Between a driven wheel and its bearing, a ward robot needs a piece that passes on the wheel's clamping force and keeps hair and thread out of the bearing. It sits on a 15 mm axle. Measured from the carrier's outer face, the 6002 bearing's inner ring, 20.4 mm across its shoulder, lies 3 mm inside, at the bottom of a 28 mm opening; the turning hub, 40 mm across, lies 4 mm outside. Screw recesses in the carrier's face begin 21 mm from the axis. The axle's end screw clamps with up to 9 kN, the floor is mopped wet, and 200 pieces are needed a year.

One turned ring can do both jobs: a collar that spaces and a flange that covers. Wet floors call for stainless steel; 303 turns cleanly, and tumbling takes off the burrs.

The length is 3 + 4 = 7 mm. The collar is 19 mm across, so it presses on the bearing's inner ring only. With its 15.1 mm bore it has 104 mm² of section, and 9 kN makes 87 MPa, well below yield.

The flange is 36 mm across and 3 mm thick. It covers the 28 mm opening by 4 mm all round and stays 3 mm inside the screw recesses. It turns 1 mm clear of the carrier, a gap that leaves hair little room to wind inward.

CAD program (CadQuery, mm):

```python
"""Hair guard. z = 0 lies on the bearing's inner ring, 3 mm inside the carrier's outer face; z runs outward to the hub."""

import cadquery as cq

wheel_w = 34
track_r = 210
carrier_x = 159
bearing_d = 15
bearing_w = 9
bearing_gap = 6
pilot_h = 3
hub_at = track_r - wheel_w / 2 - carrier_x

seat_end = pilot_h + 2 * bearing_w + bearing_gap
collar_d = 19
spacer_bore = bearing_d + 0.1
guard_l, guard_d = hub_at - seat_end, 36
guard_profile = [(collar_d / 2, 0), (collar_d / 2, guard_l - 3), (guard_d / 2, guard_l - 3), (guard_d / 2, guard_l)]


def make_hair_guard():
    return (
        cq.Workplane("XZ")
        .polyline([(spacer_bore / 2, 0), *guard_profile, (spacer_bore / 2, guard_l)])
        .close()
        .revolve(360, (0, 0), (0, 1))
    )


result = make_hair_guard()
```
